A cryopump stands on this ring and is bolted through it to a gate valve of the 6 inch ASA pattern: 279.4 mm outside, eight 22.2 mm holes on 241.3 mm. Measured up from the sealing face, a thin shell of 200 mm bore and 203 mm outside is welded into the back with its end at 8 mm, square to the face. Some valves are flat and need a ring in this part, while others bring their own AS568-266 ring (202.8 mm bore, 3.53 mm cord); either way the joint must hold high vacuum against 1 bar, on 300 pumps a year.

Both kinds of valve have to seal between the 200 mm bore and the bolt holes, which begin at a diameter of 219. I put a groove at 209 mm, 4.15 wide and 2.8 deep, for an AS568-267 ring; its 3.53 mm cord is squeezed 21%. The flat land inside it takes the other valve's ring, whose centre line runs only 1.1 mm from the groove's lip, so a leak test must confirm that joint. The groove only just fits: after the edges are broken, about 0.3 mm of face is left between it and each bolt hole.

The ring is 304L, which welds to the shell and suits high vacuum. It is cut from 15 mm plate and turned to 12.7, which leaves 9.9 mm behind the groove. A 203.4 mm recess in the back ends in a shoulder at 8 mm, so the shell sets itself square before welding. Bolt holes are countersunk 0.4 mm on both faces and the groove's lips broken 0.2 mm, so no burr holds the faces apart or cuts the ring.

The model, in CadQuery:

```python
"""Inlet flange."""

import cadquery as cq

FLANGE_D, FLANGE_T, FLANGE_PCD, FLANGE_HOLE = 279.4, 12.7, 241.3, 22.25  # 6 inch ASA
INLET_GROOVE, INLET_GROOVE_W, INLET_GROOVE_H = 209, 4.15, 2.8  # for an AS568-267 O-ring; a grooved mate seals on the land inside it
EDGE_BREAK, GROOVE_BREAK = 0.4, 0.2  # chamfers on the bolt holes' edges and on the lips of the inlet groove
SHELL_D, SHELL_T = 203, 1.5
SHELL_Z = 8
SHELL_BORE = SHELL_D - 2 * SHELL_T

INLET_FLANGE = [
    (FLANGE_D / 2 - 0.5, 0),
    (FLANGE_D / 2, 0.5),
    (FLANGE_D / 2, FLANGE_T - 0.5),
    (FLANGE_D / 2 - 0.5, FLANGE_T),
    (SHELL_D / 2 + 0.2, FLANGE_T),
    (SHELL_D / 2 + 0.2, SHELL_Z),
    (SHELL_BORE / 2, SHELL_Z),
    (SHELL_BORE / 2, 0.5),
    (SHELL_BORE / 2 + 0.5, 0),
]

flange = cq.Workplane("XZ").polyline(INLET_FLANGE).close().revolve(360, (0, 0, 0), (0, 1, 0))

ring_groove = (
    cq.Workplane("XY")
    .circle(INLET_GROOVE / 2 + INLET_GROOVE_W)
    .circle(INLET_GROOVE / 2)
    .extrude(INLET_GROOVE_H)
)
flange = flange.cut(ring_groove)
flange = (
    flange.faces("<Z")
    .edges("%CIRCLE")
    .filter(lambda e: INLET_GROOVE / 2 - 0.1 < e.radius() < INLET_GROOVE / 2 + INLET_GROOVE_W + 0.1)
    .chamfer(GROOVE_BREAK)
)

holes = (
    cq.Workplane("XY")
    .polarArray(FLANGE_PCD / 2, 22.5, 360, 8)
    .circle(FLANGE_HOLE / 2)
    .extrude(FLANGE_T)
)
flange = flange.cut(holes)
flange = (
    flange.edges("%CIRCLE")
    .filter(lambda e: abs(e.radius() - FLANGE_HOLE / 2) < 0.01)
    .chamfer(EDGE_BREAK)
)

result = flange
```
